I need the piece that ties a drive's pivot block to the underside of a robot's base plate, so that the whole drive comes off downwards. Take the block's centre as datum, with x across the robot.

The plate has two M6 threads at x = ±50. The block's top face, 53 x 25 mm, has two M6 threads at x = ±16 and may lie up to 8 mm below the plate. The tyre turns 20 mm behind this line of threads, and 17 mm behind it at the top of its spring travel.

The block hands over 115 N fore and aft, from a pin 42 mm below its top face, 14 N m about the fore-and-aft axis and 8 N m about the vertical. The wheel's toe must stay within 0.5 degrees after every refit, without adjustment. Dry indoor use, with floor dirt. 400 a year.

Toe decides this piece. With plain 6.6 mm holes an M6 screw can shift 0.3 mm either way. Over the block's 32 mm pitch that is 0.6 / 32, about 1 degree, twice what is allowed. So all four holes are countersunk to 13.5 mm, and the cones of the screws centre block and strap. The block's pair is sunk from above and the plate's pair from below, which keeps both faces flush and lets the strap come off with the block still on it.

It is a 126 x 30 mm strip of 6 mm mild steel with round ends, laser-cut, with the holes drilled in one jig and then zinc-plated. The cones take 3.5 mm of the thickness. If the strap bears on the plate 20 mm beyond the centre, the far screw carries 14 / 0.07 = 200 N. The 115 N act 48 mm below the plate and tip the block over its long edge, 12.5 mm from the screws, which adds up to 115 x 48 / 12.5 / 2 = 221 N a screw. Over 34 mm and a section of (30 - 13.5) x 6² / 6 = 99 mm³ the 421 N give 145 MPa at worst; mild steel yields at about 235 MPa.

CAD program (build123d, mm):

```python
"""Pivot strap, centred over the block; z = 0 is its underside, on the block's top face, and z points up to the plate."""

from build123d import *

CLEAR = {3: 3.4, 4: 4.5, 5: 5.5, 6: 6.6, 8: 9}  # ISO 273 clearance holes
BLOCK_PITCH, STRAP_PITCH, STRAP_L, STRAP_W, STRAP_T = 32, 100, 126, 30, 6  # each drive drops out below on its strap
STRAP_SINK = 13.5  # for ISO 10642 M6: the heads' cones centre block and strap, and so keep the wheels in line
STRAP_SEATS = [Plane((side * pitch / 2, 0, z), z_dir=(0, 0, way)) for pitch, z, way in ((BLOCK_PITCH, STRAP_T, 1), (STRAP_PITCH, 0, -1)) for side in (1, -1)]

with BuildPart() as strap:
    with BuildSketch():
        SlotOverall(STRAP_L, STRAP_W)
    extrude(amount=STRAP_T)
    with Locations(*STRAP_SEATS):
        CounterSinkHole(CLEAR[6] / 2, STRAP_SINK / 2, counter_sink_angle=90)

result = strap.part
```
